- Three of these in a row clamp a rubber lip to the front of a robot's curved scraper blade.
- The lip is 10 mm thick and 81 mm high and stands on the floor. Its front face is hollow, with a radius of 1,240 mm.
- Heights are from the floor: M8 threads in the blade at 50 mm, in three groups of four. Within a group they are 3.75° apart; the groups' centres are 14° apart.
- A roof plate lies 90 mm up.
- The lip must stay free to bend over slats that stand 15 mm proud.
- Load: 470 N of push and drag over the whole lip.
- Slurry and grit run along it all day; lips are changed on the farm.
- 1,200 a year.

The lip needs even pressure along its length, and the screws are 81 mm apart. A 4 mm stainless strip spreads their force between them. It is laser-cut flat, then rolled to the lip's 1,240 mm radius, so that it does not have to be pulled into shape by the screws.

Each strip covers 13.8° of its group's 14°, about 298 mm, which leaves a gap of some 4 mm to the next. All three are the same piece.

It reaches from 19 to 81 mm above the floor. Below it 19 mm of rubber can bend, and the steel clears a 15 mm slat. At the top it ends level with the lip.

The four 9 mm holes lie at mid-height, so the strip also fits upside down. Once grit has worn the lower edge, it can be turned over.

Its outer edges are rounded by 0.3 mm all round. Left square from the laser they would be sharp, where hands meet them at each change of lip and a hoof can meet them in the barn. They are brushed while the strip is still flat, before it is rolled.

The part in build123d (millimetres):

```python
"""Blade strip."""

import math
from build123d import *

UP = (0, 0, 1)
CLEAR = {4: 4.5, 5: 5.5, 6: 6.6, 8: 9, 10: 11}  # ISO 273 clearance holes
EDGE_BREAK = 0.3  # on cut edges that a hand or a hoof meets
BLADE_Y = 93
BLADE_R = 1240
STRIP_T, STRIP_Z, STRIP_ARC, STRIP_BOLTS, BOLT_ARC, BOLT_Z = 4, 19, 14, 4, 3.75, 50


def polar(radius, degrees, centre=(0, 0)):
    return centre[0] + radius * math.cos(math.radians(degrees)), centre[1] + radius * math.sin(math.radians(degrees))


def band(radius, width, start, end, centre=(0, 0)):
    """Part of a ring, from radius outward; start and end are degrees from +y toward +x."""
    arcs = [Edge.make_three_point_arc(*(polar(r, 90 - a, centre) for a in (start, (start + end) / 2, end))) for r in (radius, radius + width)]
    face = Face(Wire([arcs[0], Edge.make_line(arcs[0] @ 1, arcs[1] @ 1), arcs[1], Edge.make_line(arcs[1] @ 0, arcs[0] @ 0)]))
    return face if face.normal_at().Z > 0 else -face


def at(point, way=UP, x=None):
    """A place whose z runs along way."""
    return Plane(origin=point, z_dir=way, x_dir=x).location


def inward_at(radius, degrees, z, centre=(0, 0)):
    """A place on a rolled face, looking at its centre."""
    return at((*polar(radius, 90 - degrees, centre), z), (*polar(-1, 90 - degrees), 0), UP)


BLADE_CENTRE = (0, BLADE_Y - BLADE_R)
STRIP_ANGLES = [(k - (STRIP_BOLTS - 1) / 2) * BOLT_ARC for k in range(STRIP_BOLTS)]

with BuildPart() as part:
    extrude(Pos(0, 0, STRIP_Z) * band(BLADE_R - STRIP_T, STRIP_T, 0.1 - STRIP_ARC / 2, STRIP_ARC / 2 - 0.1, BLADE_CENTRE), 2 * (BOLT_Z - STRIP_Z))
    fillet(part.edges(), EDGE_BREAK)  # brushed before it is rolled
    with Locations([inward_at(BLADE_R, a, BOLT_Z, BLADE_CENTRE) for a in STRIP_ANGLES]):
        Hole(CLEAR[8] / 2, 30)

result = part.part
```
